We need the part that carries the drive which pushes finished slide baskets out of a laboratory machine. Datum: machine centre, x right, y back, z up from the bench.

- Three posts, 16 mm across, end at z = 90 under (38, 40), (124, 40) and (124, −20). M5 screws come from above.
- The drive hangs below at (52, −4). Its 22 mm bearing stands 2 mm proud and centres it; an 8 mm shaft passes. Its 28 × 44 block takes M4 screws from above, at y ±16.5 from the axis.
- A rack guide, 14 high, lies on z = 98 over x 26 to 73, y 6 to 33. M3 × 20 screws hold it at (46, 29), (67, 29) and (32, 9.5).

A sheet wall stands at x = 28, with an opening for the guide's end. The pinion pushes with 26 N at most. Dry, with some solvent vapour. 200 a year.

Posts and guide leave exactly 8 mm between z = 90 and 98, so the part is a flat plate. At 26 N strength is no question; the pinion's distance from the rack is. Drive seat and guide threads therefore sit in one piece of aluminium 6061-T6, milled from both sides. The threads hold the guide but don't place it: its 3.4 mm holes let it shift 0.2 each way, so it is set with rack and pinion in mesh before its screws are tightened.

From below, a 22.1 mm recess, 2.3 deep, takes the proud bearing, with a 0.4 lead-in. An 18 mm hole goes on through: it clears the shaft and leaves a ledge over the bearing's outer ring. The M4 and M5 holes are countersunk on top, so no head stands in the way of pinion or rack. The M3 threads run through the full 8 mm, of which the 20 mm screws use 6.

The outline runs from x = 28.5 to 135 and y = −30 to 49, with 4 mm corners. That clears the wall by 0.5 and covers block and posts. The guide overhangs the left edge by 2.5.

The model, in build123d:

```python
"""Expeller plate."""

from functools import cache
from build123d import *

SHEET = 1.5
NICHE_X = 26.5
PLATE = 8
DECK_Z = (174, 182)
PARTITION_Y = (150, 158)
BASKET_Y = (-12, 50)
GRIP_Y = BASKET_Y[0] - 16
BLOCK_SCREW_Y = 16.5
BEARING = (8, 22, 7)
PILOT, BEARING_LIP_D = 2, 18  # the upper bearing stands proud and centres the unit in its plate
WHEEL_Y = GRIP_Y - 30.5
BELT_X = 114
BELT_YS = (38, 198)
TRANSFER, LAY_X = 55, -0.8
ARM_X, TRANSFER_Z, LIFT_Z = LAY_X + TRANSFER / 2, 324, 386
PUMP_AT, VACUUM_AT = (-125, -68), (-100, 400)
EXPELLER_AT = (52, -4)
EXPELLER_Z = (90, 98)
EXPELLER_X, EXPELLER_Y, EXPELLER_POSTS = (NICHE_X + SHEET + 0.5, 135), (-30, 49), [(38, 40), (124, 40), (124, -20)]
GUIDE_SCREWS = [(46, 29), (67, 29), (32, 9.5)]
X, Y, Z = Vector(1, 0, 0), Vector(0, 1, 0), Vector(0, 0, 1)
CLEARANCE = {2: 2.4, 3: 3.4, 4: 4.5, 5: 5.5}
LEAD_IN = 0.4


def size(span):
    return span[1] - span[0]


def about(middle, width):
    return middle - width / 2, middle + width / 2


def level(points, z):
    return [(x, y, z) for x, y in points]


def block(xs, ys, zs):
    """A box between the given faces."""
    return Solid.make_box(abs(size(xs)), abs(size(ys)), abs(size(zs)), Plane((min(xs), min(ys), min(zs))))


def holes(d, depth, into, points, mouth=0):
    """Drills the part in hand from each point; mouth is the diameter of a 90 degree countersink or lead-in."""
    for point in points:
        face = Plane(point, z_dir=into)
        add(Solid.make_cylinder(d / 2, depth, face), mode=Mode.SUBTRACT)
        if mouth:
            add(Solid.make_cone(mouth / 2, d / 2, (mouth - d) / 2, face), mode=Mode.SUBTRACT)


def sunk_holes(thread, depth, into, points):
    """Holes for ISO 10642 countersunk screws."""
    holes(CLEARANCE[thread], depth, into, points, mouth=2.24 * thread)


DRIVES = {
    "step": (Plane((0, WHEEL_Y, DECK_Z[0]), X, Z), 0),
    "carrier": (Plane((BELT_X, BELT_YS[1], DECK_Z[0]), -X, Z), 0),
    "pump": (Plane((*PUMP_AT, DECK_Z[0]), X, Z), 0),
    "expeller": (Plane((*EXPELLER_AT, EXPELLER_Z[0]), X, Z), 0),
    "transfer": (Plane((ARM_X, PARTITION_Y[1], TRANSFER_Z), -Z, -Y), 90),
    "lift": (Plane((ARM_X, PARTITION_Y[1], LIFT_Z), X, -Y), 90),
    "vacuum": (Plane((VACUUM_AT[0], PARTITION_Y[1], VACUUM_AT[1]), X, -Y), -90),
}


def drive_seats(*names):
    """Pilot recess, shaft hole and screw holes for drive units, in the plate in hand."""
    for name in names:
        seat = DRIVES[name][0]
        holes(BEARING_LIP_D, PLATE, seat.z_dir, [seat.origin])
        holes(BEARING[1] + 0.1, PILOT + 0.3, seat.z_dir, [seat.origin], mouth=BEARING[1] + 0.1 + 2 * LEAD_IN)
        sunk_holes(4, PLATE, -seat.z_dir, [seat.from_local_coords((0, y, PLATE)) for y in about(0, 2 * BLOCK_SCREW_Y)])


@cache
def make_expeller_plate():
    with BuildPart() as plate:
        add(block(EXPELLER_X, EXPELLER_Y, EXPELLER_Z))
        fillet(plate.edges().filter_by(Axis.Z), 4)
        drive_seats("expeller")
        sunk_holes(5, PLATE, -Z, level(EXPELLER_POSTS, EXPELLER_Z[1]))
        holes(3, PLATE, -Z, level(GUIDE_SCREWS, EXPELLER_Z[1]))
    return plate.part


result = make_expeller_plate()
```
